An access hole of 38 x 22 mm in a robot's forearm needs a lid that keeps brass dust out and comes off for service. Round the hole, whose centre is the datum, lies a flat pad from x = -47 to 37 and y = -22 to 22 with 18 mm corners, a rubber gasket of the same outline that is 0.8 mm thick when squeezed, and M4 threads at x = -28 and 25, y = -12 and 12; there is no load beyond the gasket's pressure, and 1,200 lids a year are enough.

The lid follows the pad's outline, because the gasket needs support up to its edge. It has to stay flat between four screws, so it is a solid plate 8.2 mm thick.

It is sand-cast in A356. The mould gives the drafted sides, 1 mm wider all round at the joint than at the top, so only the joint face and the holes need machining. The top edge is rounded by 3 mm.

The counterbores are 4.2 mm deep, so the 4 mm heads of the M4 x 12 screws lie just below the surface, where hoses don't catch on them. 4 mm of metal stays under each head, and about 7 mm of thread reaches into the forearm. The top also has two small blind holes.

The part in build123d (millimetres):

```python
"""Hand cover. The centre of the access hole is at x = 379, y = 0, and the pad's face at z = 73; the lid's top looks toward +z."""

import math
from functools import cache
from typing import NamedTuple
from build123d import *

FLOOR = Location()
CENTRE = (0, 0)


def polar(radius, angle, about=CENTRE):
    return about[0] + radius * math.cos(math.radians(angle)), about[1] + radius * math.sin(math.radians(angle))


def bolt_circle(count, d, about=CENTRE, start=0):
    return [polar(d / 2, start + k * 360 / count, about) for k in range(count)]


def bearing_to(a, b):
    return math.degrees(math.atan2(b[1] - a[1], b[0] - a[0]))


def box(u0, v0, u1, v1):
    return [(u0, v0), (u1, v0), (u1, v1), (u0, v1)]


def inset(corners, by):
    """The corners of an anticlockwise outline with every side moved inward."""
    moved = []
    for before, here, after in zip(corners[-1:] + corners[:-1], corners, corners[1:] + corners[:1]):
        a, b = polar(1, bearing_to(before, here) + 90), polar(1, bearing_to(here, after) + 90)
        k = by / (1 + a[0] * b[0] + a[1] * b[1])
        moved.append((here[0] + k * (a[0] + b[0]), here[1] + k * (a[1] + b[1])))
    return moved


def sign(side):
    return -1 if side[0] == "-" else 1


def opposite(side):
    return ("+" if side[0] == "-" else "-") + side[1]


def point(side, spot, level):
    xyz = list(spot)
    xyz.insert("XYZ".index(side[-1]), level)
    return Vector(*xyz)


def on(side, spot, level, turn=0):
    """The place of a piece whose own z looks toward that side."""
    return Plane(point(side, spot, level), point(side, polar(1, turn), 0), point(side, CENTRE, sign(side))).location


SQUEEZE = 0.2
NECK_RADIUS = 2.5
GASKET_SHEET = 1
GASKET = (1 - SQUEEZE) * GASKET_SHEET
PAD_LEVEL = 73
HAND_COVER = box(332, -22, 416, 22)
HAND_COVER_THICK = 9
HAND_SEAM = PAD_LEVEL + GASKET
PITCH = {3: 0.5, 4: 0.7, 5: 0.8, 6: 1, 8: 1.25, 10: 1.5, 12: 1.75}
CAP_HEAD = {3: (5.5, 2.5), 4: (7, 3), 5: (8.5, 4), 6: (10, 5), 8: (13, 6), 10: (16, 8), 12: (18, 10)}  # ISO 4762: head, key
CLEARANCE = {3: 3.4, 4: 4.5, 5: 5.5, 6: 6.6, 8: 9, 10: 11, 12: 13.5}
SPOT_FACE = {3: 6.5, 4: 8, 5: 10, 6: 12, 8: 15, 10: 18, 12: 21}


def rod(side, spot, d, start, end, end_d=None):
    """A cylinder or cone between two levels."""
    plane = Plane(point(side, spot, start), z_dir=point(side, CENTRE, end - start))
    return Solid.make_cone(d / 2, end_d / 2, abs(end - start), plane) if end_d else Solid.make_cylinder(d / 2, abs(end - start), plane)


def outline(side, level, corners, radius=0):
    face = Face(Wire.make_polygon([point(side, corner, level) for corner in corners]))
    return face.fillet_2d(radius, face.vertices()) if radius else face


def slab(side, corners, start, end, radius=0):
    return Solid.extrude(outline(side, start, corners, radius), point(side, CENTRE, end - start))


def lofted(side, rows, radius, blends=()):
    """A body through rows (level, corners[, corner radius]); blends are (level, radius) of the edges rounded there."""
    body = Solid.make_loft([outline(side, row[0], row[1], row[2] if len(row) > 2 else radius).outer_wire() for row in rows], ruled=True)
    return blended(body, side, blends)


def blended(body, side, blends):
    k = "XYZ".index(side[-1])
    for level, radius in blends:
        body = body.fillet(radius, [e for e in body.edges() if all(abs(tuple(e @ t)[k] - level) < 0.01 for t in (0, 0.5, 1))])
    return body


class Facing(NamedTuple):
    """A face of a casting that is milled flat."""
    side: str
    floor: float


class Holes(NamedTuple):
    side: str
    spots: list
    d: float
    top: float
    floor: float
    kind: str = "drill"  # or "flat", "ream", "line bore"

    def solids(self):
        return [rod(self.side, spot, self.d, self.top, self.floor) for spot in self.spots]


class Taps(NamedTuple):
    side: str
    spots: list
    d: int
    top: float
    depth: float
    fine: float = 0

    @property
    def pitch(self):
        return self.fine or PITCH[self.d]

    @property
    def core(self):
        return round(self.d - self.pitch + 0.001, 1)

    @property
    def end(self):
        return self.top - sign(self.side) * self.depth

    @property
    def floor(self):
        return self.end - sign(self.side) * 2 * self.pitch

    def solids(self):
        return [s for spot in self.spots for s in (rod(self.side, spot, self.d, self.top, self.end), rod(self.side, spot, self.core, self.end, self.floor))]

    def threads(self, turned=FLOOR):
        return [{"male": False, "d": self.d, "pitch": self.pitch, "from": at(turned, *point(self.side, spot, self.top)),
                 "to": at(turned, *point(self.side, spot, self.end))} for spot in self.spots]


class Bolts(NamedTuple):
    """A set of socket cap screws: their heads look toward side and bear at level head; the thread is entered at level face."""
    side: str
    spots: list
    d: int
    length: int
    head: float
    face: float

    def taps(self, through=0):
        depth = through + 2 * PITCH[self.d] if through else self.length - abs(self.head - self.face) + 1.5 * PITCH[self.d]
        return Taps(self.side, self.spots, self.d, self.face, math.ceil(depth))

    def holes(self, from_back=False):
        if from_back:
            return Holes(opposite(self.side), self.spots, CLEARANCE[self.d], self.face, self.head)
        return Holes(self.side, self.spots, CLEARANCE[self.d], self.head, self.face)

    def seats(self, top, d=0):
        return Holes(self.side, self.spots, d or SPOT_FACE[self.d], top, self.head, "flat")

    def fitted(self, frame=FLOOR):
        return [frame * on(self.side, spot, self.head) * make_cap_screw(self.d, self.length) for spot in self.spots]


def at(frame, *xyz):
    return [round(v, 4) for v in (frame * Pos(*xyz)).position]


def machine(cuts, turned=FLOOR):
    """Takes the machined features off the part that is being built."""
    add([turned * solid for cut in cuts if not isinstance(cut, Facing) for solid in cut.solids()], mode=Mode.SUBTRACT, clean=False)


HAND_COVER_SCREWS = Bolts("+Z", box(351, -12, 404, 12), 4, 12, HAND_SEAM + 4, PAD_LEVEL)


def spotted(side, spots, skin, depth=3):
    """Small blind holes in a skin."""
    return Holes(side, spots, 5, skin + 3 * sign(side), skin - depth * sign(side), "flat")


def tooth_ring(gear):
    """All that lies outside the 20 degree involute teeth of a gear; a tooth stands on +x."""
    pitch = gear.module * gear.teeth / 2
    base, root, past = pitch * math.cos(math.radians(20)), pitch - 1.25 * gear.module, gear.tip / 2 + 0.1 * gear.module

    def involute(r):
        a = math.acos(min(base / r, 1))
        return math.tan(a) - a

    def half_tooth(r):
        return math.degrees((math.pi * gear.module / 2 - gear.backlash) / 2 / pitch + involute(pitch) - involute(r))

    edges, step = [], 360 / gear.teeth
    for k in range(gear.teeth):
        rise, fall = ([polar(r, k * step + s * half_tooth(r)) for r in (root, pitch, past)] for s in (-1, 1))
        edges += [Edge.make_three_point_arc(*rise), Edge.make_line(rise[2], fall[2]), Edge.make_three_point_arc(*fall[::-1]),
                  Edge.make_line(fall[0], polar(root, (k + 1) * step - half_tooth(root)))]
    return Face(Wire.make_circle(past + 2), [Wire(edges)])


def revolved(points):
    """A body of revolution about z from (radius, z) points."""
    with BuildPart() as p:
        with BuildSketch(Plane.XZ):
            Polygon(*points, align=None)
        revolve(axis=Axis.Z)
    return p.part


def turned(piece):
    bore = piece.contour(True)[::-1] or [(0, piece.length), (0, 0)]
    with BuildPart() as p:
        with BuildSketch(Plane.XZ):
            Polygon(*piece.contour(), *bore, align=None)
            if piece.neck:
                d, start, end = piece.neck
                with Locations((d, (start + end) / 2)):
                    RectangleRounded(d, end - start, NECK_RADIUS, mode=Mode.SUBTRACT)
        revolve(axis=Axis.Z)
        if piece.gear:
            extrude(Pos(0, 0, piece.teeth_from) * tooth_ring(piece.gear), piece.gear.width, dir=(0, 0, 1), mode=Mode.SUBTRACT)
        if piece.key:
            add(slab("Z", box(0, -piece.key / 2, piece.keyway, piece.key / 2), 0, piece.length), mode=Mode.SUBTRACT)
        if piece.cuts:
            machine(piece.cuts)
    return p.part


def sunk(bolts, top):
    return [bolts.seats(top), bolts.holes()]


def hand_cover_casting():
    top = PAD_LEVEL + HAND_COVER_THICK
    return lofted("Z", [(HAND_SEAM, inset(HAND_COVER, -1)), (top, HAND_COVER)], 18, [(top, 3)])


HAND_COVER_CUTS = [Facing("-Z", HAND_SEAM), *sunk(HAND_COVER_SCREWS, PAD_LEVEL + HAND_COVER_THICK), spotted("+Z", [(369, 0), (386, 0)], PAD_LEVEL + HAND_COVER_THICK)]


def hexagon(across, start, end):
    return slab("Z", bolt_circle(6, across / math.cos(math.radians(30))), start, end)


@cache
def make_cap_screw(d, length):
    head, key = CAP_HEAD[d]
    with BuildPart() as p:
        add(revolved([(0, -length), (d / 2 - 0.5, -length), (d / 2, 0.5 - length), (d / 2, 0), (head / 2, 0), (head / 2, 0.9 * d), (head / 2 - 0.1 * d, d), (0, d)]))
        add(hexagon(key, 0.45 * d, d), mode=Mode.SUBTRACT)
    return p.part


casting = hand_cover_casting()
cuts = HAND_COVER_CUTS

with BuildPart() as p:
    add(casting)
    machine(cuts)

result = p.part
```
